We need the port half of the cover over a helicopter's main gearbox, five a year. Datum: the mast axis at deck level; y forward, z up.

The outer surface is fixed by the aircraft's lines: half width 425 mm at y 400 and 455 mm at the mast, crown at z 845. It meets the starboard half on the centreline, the rear cowling at y −530 and the cabin roof below; its front end is at y 1130.

Frames behind it carry M6 nuts at y 280 (z 380, 550, 720) and y −515 (z 350, 540, 720). A clip has one more at y 780, 30 mm above the roof line. A fixed collar of 245 mm radius stands round the mast and flares out above the crown. Engine air enters under a separate shoulder that covers y 255 to −450, z 305 to 740.

It sees 1.5 kPa of air pressure and salt spray, and comes off for inspection.

The surface curves both ways and only five are needed a year, so I press it from a laser-cut blank of 5052-H32. That alloy forms well and stands salt. The sheet is 1.5 mm; its curvature and the frames behind it give the stiffness, except along the centreline, where a strap joins the two halves.

The edges stop 0.5 mm short of the centreline and of the rear joint, so each seam is 1 mm wide. The foot stays about 3 mm clear of the roof.

The collar opening has a radius of 257.5 mm, which leaves 12.5 mm all round. Because the joint runs through this opening, the half comes off sideways under the collar's flare.

Under the shoulder I pierce a 250 × 200 mm intake, y −330 to −80, with 30 mm corner radii so that no crack starts there. Eighteen 6.6 mm holes take the M6 screws: seven at the side and eleven along the centreline.

The side screws alone would leave the centreline edge loose. The nearest are about 290 mm from it, measured round the sheet, and ahead of the front frame it would run free for 850 mm. A flat strip of this sheet, held 290 mm from its free edge, lifts 0.0015 × 290⁴ / (8 × 70 000 × 0.281) = 67 mm at 1.5 kPa; the curvature lessens that, but I can't count on it at a free edge under the rotor. So eleven of the holes lie 13 mm from this edge, at most 140 mm apart along the sheet except across the collar opening. Between two of them the same strip lifts only 5 × 0.0015 × 140⁴ / (384 × 70 000 × 0.281) = 0.4 mm off the strap.

I ask the starboard half's designer for that strap: 50 mm wide and 1.5 mm thick, centred under the seam, riveted under the starboard half and stopping at the frames and the collar opening. It carries nine M6 nuts, every 120 mm from y 1115 to 395, and at y −290 and −400. I ask the frames' designer for one more M6 nut on each frame, at y 280 and −515. All eleven nuts lie 13.5 mm to port of the centreline.

CAD program (CadQuery, mm):

```python
"""Front cowling left. X to starboard, y forward, the mast axis at x = y = 0; the deck lies at z = 1610, not at z = 0."""

import math
import cadquery as cq

POD = (2850, ((2849, 22, 1003, 1020, 1037, 0.56, 0.56), (2700, 295, 815, 1045, 1300, 0.58, 0.58), (2300, 605, 605, 1160, 1740, 0.66, 0.64),
              (1800, 750, 535, 1290, 1990, 0.73, 0.72), (1200, 770, 515, 1345, 2030, 0.75, 0.75), (600, 757, 535, 1340, 1990, 0.745, 0.725),
              (0, 722, 605, 1340, 1945, 0.73, 0.7), (-800, 605, 790, 1400, 1885, 0.69, 0.66), (-1700, 385, 1065, 1450, 1780, 0.61, 0.6),
              (-2050, 295, 1168, 1463, 1738, 0.58, 0.58), (-2400, 225, 1250, 1475, 1700, 0.555, 0.555)))
COWL = (1300, ((1299, 20, 1880, 1910, 1935, 0.6, 0.6), (1150, 195, 1710, 1890, 2080, 0.6, 0.6), (800, 345, 1610, 1845, 2265, 0.6, 0.64),
               (400, 425, 1555, 1805, 2400, 0.6, 0.67), (0, 455, 1540, 1785, 2455, 0.6, 0.68), (-500, 445, 1530, 1765, 2425, 0.6, 0.66),
               (-1100, 395, 1510, 1735, 2295, 0.6, 0.62), (-1700, 305, 1490, 1690, 2085, 0.6, 0.58), (-2100, 195, 1480, 1660, 1935, 0.6, 0.58),
               (-2480, 72, 1470, 1640, 1826, 0.6, 0.7)))
KEEL_DRAFT = 0.02
COWL_SKIN = 1.5
SEAM = 0.5  # half the gap between two panels
SEAM_SCREWS = (13, (1115, 995, 875, 755, 635, 515, 395, 280, -290, -400, -515))  # distance from the centreline edge, and y; those at 280 and -515 go into the frames, the others into the strap
COWL_Y = (1130, -530)  # ends of the front cowling
COWL_SPAN = (1160, -560)
COLLAR_HOLE = 515
INTAKE_HOLE = ((-330, 2000), (-80, 2000), (-80, 2200), (-330, 2200))
COWL_SCREWS = ((280, 1990), (280, 2160), (280, 2330), (-515, 1960), (-515, 2150), (-515, 2330))  # y, z
COWL_CLIP = 780  # y of the clip that holds the cowling to the roof
CLIP_RISE = 30


def root_of(f, a, b):
    """Where f changes its sign between a and b."""
    rising = f(b) > 0
    for _ in range(24):
        a, b = (a, (a + b) / 2) if (f((a + b) / 2) > 0) == rising else ((a + b) / 2, b)
    return (a + b) / 2


def smooth(xs, ys, x):
    """The natural cubic spline through xs, ys, at x."""
    n, h = len(xs), [b - a for a, b in zip(xs, xs[1:])]
    up, right, bend = [0.0] * n, [0.0] * n, [0.0] * n
    for i in range(1, n - 1):
        pivot = 2 * (h[i - 1] + h[i]) - h[i - 1] * up[i - 1]
        up[i] = h[i] / pivot
        right[i] = (6 * ((ys[i + 1] - ys[i]) / h[i] - (ys[i] - ys[i - 1]) / h[i - 1]) - h[i - 1] * right[i - 1]) / pivot
    for i in range(n - 2, 0, -1):
        bend[i] = right[i] - up[i] * bend[i + 1]
    i = min(max(sum(v <= x for v in xs) - 1, 0), n - 2)
    a, b = (xs[i + 1] - x) / h[i], (x - xs[i]) / h[i]
    return a * ys[i] + b * ys[i + 1] + ((a ** 3 - a) * bend[i] + (b ** 3 - b) * bend[i + 1]) * h[i] ** 2 / 6


def row(form, y):
    tip, rows = form
    return [smooth([math.sqrt(tip - r[0]) for r in rows], [r[k] for r in rows], math.sqrt(tip - y)) for k in range(1, 7)]


def outer_point(form, y, u):
    """A point of the starboard skin at station y; u runs from -1 (keel) through 0 (widest line) to 1 (crown)."""
    wide, low, mid, high, full_low, full_high = row(form, y)
    rise, full, t = (high - mid, full_high, u) if u >= 0 else (low - mid, full_low, -u)
    b1, b2, b3 = 3 * t * (1 - t) ** 2, 3 * t * t * (1 - t), t ** 3
    return cq.Vector(wide * (1 - b3 - b2 * (1 - full)), y, mid + rise * (b1 * full + b2 * (1 - KEEL_DRAFT) + b3))


def skin_normal(form, y, u):
    along = outer_point(form, y + 0.5, u) - outer_point(form, y - 0.5, u)
    around = outer_point(form, y, u + 1e-4) - outer_point(form, y, u - 1e-4)
    return along.cross(around).normalized()


def skin_point(form, y, u, depth=0.0):
    """The point at the same station that lies depth under the skin."""
    p, normal = outer_point(form, y, u), skin_normal(form, y, u)
    inward = cq.Vector(0, 0, 1) if abs(u) == 1 else cq.Vector(normal.x, 0, normal.z)
    return p - inward * (depth / inward.dot(normal))


def at_height(form, y, z):
    return root_of(lambda u: outer_point(form, y, u).z - z, -1, 1)


def skin_section(form, y, depth, steps=8):
    points = [skin_point(form, y, k / steps, depth) for k in range(-steps, steps + 1)]
    ends = [(outer_point(form, y, u + 0.001) - outer_point(form, y, u)) * (1000 / steps) for u in (-1, 0.999)]
    side = cq.Edge.makeSpline(points, tangents=ends, parameters=list(range(2 * steps + 1)), scale=False)
    return cq.Wire.assembleEdges([side, cq.Edge.makeLine(points[-1], points[0])])


def skin_body(form, depth, span):
    """The solid that lies depth under the skin between two stations: its starboard half."""
    a, b = (math.sqrt(form[0] - y) for y in span)
    count = max(4, round((b - a) / 1.6))
    stations = [form[0] - (a + (b - a) * k / count) ** 2 for k in range(count + 1)]
    return cq.Workplane(obj=cq.Solid.makeLoft([skin_section(form, y, depth) for y in stations]))


def cowl_foot(y):
    """The height at which the cowling stands on the fuselage."""
    half = lambda form, z: outer_point(form, y, at_height(form, y, z)).x
    crown = row(POD, y)[3]
    return root_of(lambda z: half(POD, z) - half(COWL, z), row(COWL, y)[2], crown)


def cowl_side(fore, aft, gap=3):
    """The side view of a cowling, down to the fuselage."""
    count = round((fore - aft) / 110)
    foot = [(y, round(cowl_foot(y) + gap)) for y in (aft + (fore - aft) * k / count for k in range(count + 1))]
    return foot + [(fore, 3000), (aft, 3000)]


def screw_hole(y, u, d=6.6):
    """A drill square to the skin."""
    p, normal = outer_point(COWL, y, u), skin_normal(COWL, y, u)
    return cq.Workplane(obj=cq.Solid.makeCylinder(d / 2, 24, p + normal * 12, normal * -1))


def seam_screws():
    """Places beside the centreline."""
    reach, stations = SEAM_SCREWS
    return [(y, root_of(lambda u: outer_point(COWL, y, u).x - SEAM - reach, 0, 1)) for y in stations]


trim = (
    cq.Workplane("YZ", origin=(SEAM, 0, 0))
    .polyline(cowl_side(COWL_Y[0] - SEAM, COWL_Y[1] + SEAM))
    .close()
    .extrude(900 - SEAM)
)
collar = cq.Workplane("XY", origin=(0, 0, 2200)).circle(COLLAR_HOLE / 2).extrude(400)
intake = cq.Workplane("YZ").polyline(INTAKE_HOLE).close().extrude(900).edges("|X").fillet(30)

cowling = (
    skin_body(COWL, 0, COWL_SPAN)
    .intersect(trim)
    .cut(skin_body(COWL, COWL_SKIN, COWL_SPAN))
    .cut(collar)
    .cut(intake)
)

screws = [(y, at_height(COWL, y, z)) for y, z in (*COWL_SCREWS, (COWL_CLIP, cowl_foot(COWL_CLIP) + CLIP_RISE))]
for y, u in screws + seam_screws():
    cowling = cowling.cut(screw_hole(y, u))

result = cowling.mirror("YZ")
```
